- This piece holds a globe's ball in its frame and draws the parts on it together. It doesn't turn.
- Measured from the globe's centre, it passes a tube with a 4.3 mm bore out to 91 mm on each side, then a sleeve with a 4.4 mm bore out to 104 mm.
- A DIN 1587 M4 dome nut seats on each sleeve at 104 mm. It has 4.8 mm of usable depth, and at least 3 mm of thread must engage.
- The nuts are tightened to 0.6 Nm, which pulls about 750 N.
- It is pushed in from one end, by hand, through all three bores without sight of the far ones.
- Dry rooms; hidden in use. 30,000 a year.

Two nuts need a male thread at each end, so a straight 4 mm rod does the whole job. It is 216.6 mm long and reaches 4.3 mm into each nut. That leaves 0.5 mm to the nut's floor, so the nuts tighten on the sleeves and not on the rod's tips.

Each end has a 0.5 mm chamfer, which finds the next bore during the blind push. Behind it, 3.8 mm of full thread engages, or 3.3 mm at one end if the rod sits off-centre.

Mild steel is strong enough: 750 N on the M4 stress area of 8.8 mm² is 85 MPa. The rod is straightened wire, cut to length. Its threads are cut with a die, since rolling them on 4 mm wire would raise the crests and jam them in the 4.3 mm tube. Thin zinc plating prevents rust.

The model, in FreeCAD:

```python
"""Axle."""

import FreeCAD as App
import Part
from FreeCAD import Vector

SLEEVE_L = 13
SLEEVE_AT = 91  # inner end, from the centre
AXLE_D = 4
ENGAGED = 4.3  # the tips stay clear of the nuts' floors
AXLE_CHAMFER = 0.5  # leads into the spacer and the far sleeve
NUT_AT = SLEEVE_AT + SLEEVE_L
AXLE_L = 2 * (NUT_AT + ENGAGED)

half = Part.makeCylinder(AXLE_D / 2, AXLE_L / 2)
tip = [e for e in half.Edges if e.CenterOfMass.z > AXLE_L / 2 - 0.01]
half = half.makeChamfer(AXLE_CHAMFER, tip)

result = half.fuse(half.mirror(Vector(0, 0, 0), Vector(0, 0, 1)))
Part.show(result)
```
